A reception robot's column stands on a steel deck. When a visitor leans on the screen in front, the left rail sees 55 N·m at its foot, tipping it forward. End screws alone would leave the joint springy, so brace it.

Measure from the deck's top, the robot's centre plane and its axle. The rail is 20 × 40 mm profile. Its outer face is 80 mm to the left and runs from 2 to 42 mm behind the axle, with slots for M5 nuts 12 and 32 mm behind. The deck has M5 threads 101 mm to the left, 2 and 84 mm behind. The covers above leave an opening that reaches 125 mm to the left, from 17 mm ahead to 113 mm behind. A cross bar passes the rail's front 137 mm up.

Dry, hidden, 100 a year.

A forward lean lifts the back of the joint, so the brace should reach far behind the rail. I use an angle of 4 mm S235, cut by laser and bent once: cheap at this number, with no weld to pull it out of square.

The foot runs from 10 mm ahead of the axle to 96 mm behind, and 32 mm out from the rail. If the brace took the whole moment, it would pivot on its front edge, 94 mm from the rear screw: 55/0.094 = 585 N. That bends the foot over 17 mm. Counting only 40 mm of its length, the stress is 93 MPa, against a yield of 235.

The upright is 110 mm high. Four holes, 20 × 70 mm apart, spread the moment over the rail at under 400 N per screw. Behind the rail the edge slopes down to the foot, as the top corner would carry little. All holes are 5.5 mm, and zinc plating protects the steel.

The model, in OpenSCAD:

```openscad
// Left gusset. z = 0 is the floor, 342 below the deck's top; x points left from the centre plane, and y back from the axle.

$fn = 96;
eps = 0.01;

function grid(dx, dy, x = 0, y = 0) =
    [for (j = [-1, 1], i = [1, -1]) [x + i * dx / 2, y + j * dy / 2]];

WALL = 3;  // of the hood, a cover that lies on the deck
HOOD_TOP = 345;
CLEAR_5 = 5.5;
DECK_TOP = HOOD_TOP - WALL;
BAR_T = 4;
RAIL = [20, 40];
RAIL_X = 70;
RAIL_Y = BAR_T / 2 + RAIL[1] / 2;
RAIL_SIDE = RAIL_X + RAIL[0] / 2;
RAIL_BACK = BAR_T / 2 + RAIL[1];
SHEET_T = 4;
GUSSET_H = 110;
GUSSET_SPAN = [-10, 96];
GUSSET_FOOT = 32;
GUSSET_SCREWS = grid(RAIL[0], 70, RAIL_Y, DECK_TOP + 62);
GUSSET_FEET = [for (y = [2, 84]) [RAIL_SIDE + 21, y]];
BEND_R = 4;  // inside the bend

// z to the left, y up
module sideways() {
    rotate([90, 0, 90]) children();
}

// Holes down the z of each place
module drill(points, z, d, depth) {
    for (p = points)
        translate([p[0], p[1], z - depth - eps])
            cylinder(d = d, h = depth + 2 * eps);
}

module bent_profile() {
    outer_r = BEND_R + SHEET_T;
    intersection() {
        square([GUSSET_FOOT, GUSSET_H]);
        difference() {
            offset(r = outer_r) translate([outer_r, outer_r]) square([GUSSET_FOOT, GUSSET_H]);
            offset(r = BEND_R) translate([outer_r, outer_r]) square([GUSSET_FOOT, GUSSET_H]);
        }
    }
}

module bent(width) {
    translate([RAIL_SIDE, 0, DECK_TOP])
        rotate([90, 0, 0])
            linear_extrude(width, center = true)
                bent_profile();
}

module outline() {
    front = GUSSET_SPAN[0];
    back = GUSSET_SPAN[1];
    top = DECK_TOP + GUSSET_H;
    offset(r = 6) offset(delta = -6)
        polygon([[front, 0], [back, 0], [back, DECK_TOP + 20], [RAIL_BACK + 4, top], [front, top]]);
}

module left_gusset() {
    difference() {
        intersection() {
            bent(300);
            sideways() linear_extrude(200) outline();
        }
        sideways() drill(GUSSET_SCREWS, RAIL_SIDE + SHEET_T, CLEAR_5, SHEET_T);
        drill(GUSSET_FEET, DECK_TOP + SHEET_T, CLEAR_5, SHEET_T);
    }
}

left_gusset();
```
